Inside a machine cabinet, gas-filled lighters may fall into crates in the front bay, while 230 V gear sits in the rear bay. Your wall separates the two. Measure from the left skin's inner face and the top of the floor sheet.

- Opening: 1,222 mm wide, up to a deck at 472.5 mm.
- Two 40 mm square tubes pass through at the top corners: x 0 to 40 and 1,182 to 1,222, both z 432.5 to 472.5.
- Between them a rail of the same height lies against the wall's rear face; the wall can be fixed to it, to the floor, to the left skin and to a sheet wall that closes the opening on the right.
- Five bundles of air hose and 24 V cable cross at z 399, x 238.5 and every 230 mm after, in grommets for 24 mm holes.
- About 10 kg of electrical gear hangs from small blocks on the rear face.
- Gas leaves the front bay by a gap along the floor sheet's front edge.

Thirty a year; dry, indoors.

A wall against gas and stray lighters should have as few openings as possible, so this is one sheet over the whole opening, 1,222 x 472.5 mm, and not two that meet.

Only what must pass gets a hole. The two upper corners are notched 41 x 41 mm, which leaves 1 mm beside and below each tube for fitting. That gap is not gas-tight; it slows gas but does not seal. The five cable holes are 24 mm and are lined by their grommets, which do not seal round the hoses either. All these openings are at least 387 mm above the floor. Lighter gas is heavier than air and drains at the floor's front edge, so little should reach them.

I take 1.5 mm DC01. It is thick enough to stitch-weld to the rail and floor, and to take the blocks for the gear: 10 kg is about 100 N, shared by several blocks. The rail stiffens the top. But stitch welds leave slits between them, and at the floor, where the gas lies, these would let it through to the 230 V gear. So the floor seam and both upright seams must be closed with a continuous bead of sealant after coating.

Laser cutting makes outline, notches and holes in one pass. The sheet stays flat, since its edges are held all round, and is powder-coated with the cabinet.

CAD program (build123d, mm):

```python
"""Partition."""

from typing import NamedTuple
from build123d import *

UP = (0, 0, 1)
RIGHT = (1, 0, 0)
REAR = (0, 1, 0)
CORNER = Align.MIN


class Room(NamedTuple):
    """The box that a piece fills in the machine. The piece's origin is its lowest corner."""
    x0: float
    x1: float
    y0: float
    y1: float
    z0: float
    z1: float
    size = property(lambda r: (r.x1 - r.x0, r.y1 - r.y0, r.z1 - r.z0))
    at = property(lambda r: Pos(r.x0, r.y0, r.z0))
    x = property(lambda r: (r.x0 + r.x1) / 2)
    y = property(lambda r: (r.y0 + r.y1) / 2)
    z = property(lambda r: (r.z0 + r.z1) / 2)


LENGTH = 2040
SKIN = 1.5
THIN_PLATE = 10
DEPTH = 900
STEP_X, STEP_Y = 1225, 400
TABLE_Z = 645
LOW_Z = TABLE_Z - SKIN - THIN_PLATE
TUBE = 40
SILL_Z = 120
XL = SKIN
XS = STEP_X - SKIN - TUBE
YF, YM, YB, YR = 26.5, STEP_Y - TUBE, 500, DEPTH - SKIN - TUBE  # front faces of the long rails
FLOOR = Room(SKIN, LENGTH - SKIN, YF, DEPTH - SKIN, SILL_Z + TUBE, SILL_Z + TUBE + 1)
PARTITION = Room(SKIN, STEP_X - SKIN, YB - SKIN, YB, FLOOR.z1, LOW_Z)
MAG_X = 140
MAG_PITCH = 230
MAG_COUNT = 5
MAG_STEPS = [k * MAG_PITCH for k in range(MAG_COUNT)]
RUN_Z = 560
SKIN_WAY = 24
PARTITION_WAYS = [(MAG_X + dx + 100, RUN_Z, SKIN_WAY) for dx in MAG_STEPS]  # x and z; only air, 24 V and earth pass


def cut(room, part_of):
    with Locations(room.at.inverse() * part_of.at):
        Box(*part_of.size, align=CORNER, mode=Mode.SUBTRACT)


def along(room, axis, shape, start=None, end=None, mode=Mode.ADD):
    """Extrudes a sketch through the room, or from start to end. It is drawn in the machine's y and z, x and z, or x and y."""
    k = "XYZ".index(axis)
    start, end = room[2 * k] if start is None else start, room[2 * k + 1] if end is None else end
    plane = (Plane.YZ.offset(start), Plane.XZ.offset(-start), Plane.XY.offset(start))[k]
    extrude(room.at.inverse() * (plane * shape), end - start, dir=(RIGHT, REAR, UP)[k], mode=mode)


def disc(u, v, d):
    with BuildSketch() as shape:
        with Locations((u, v)):
            Circle(d / 2)
    return shape.sketch


def cross(x, y0, y1, top):
    return Room(x, x + TUBE, y0 + TUBE, y1, top - TUBE, top)


REAR_TIES = [cross(x, YM, YR, top) for top in (FLOOR.z0, LOW_Z) for x in (XL, XS)]


def round_about(tube):
    """The notch that a sheet needs where a tube passes."""
    return Room(*[v + (-1, 1)[k % 2] for k, v in enumerate(tube)])


with BuildPart() as wall:
    Box(*PARTITION.size, align=CORNER)
    for tie in REAR_TIES[2:]:
        cut(PARTITION, round_about(tie))
    for hole in PARTITION_WAYS:
        along(PARTITION, "Y", disc(*hole), mode=Mode.SUBTRACT)

result = wall.part
```
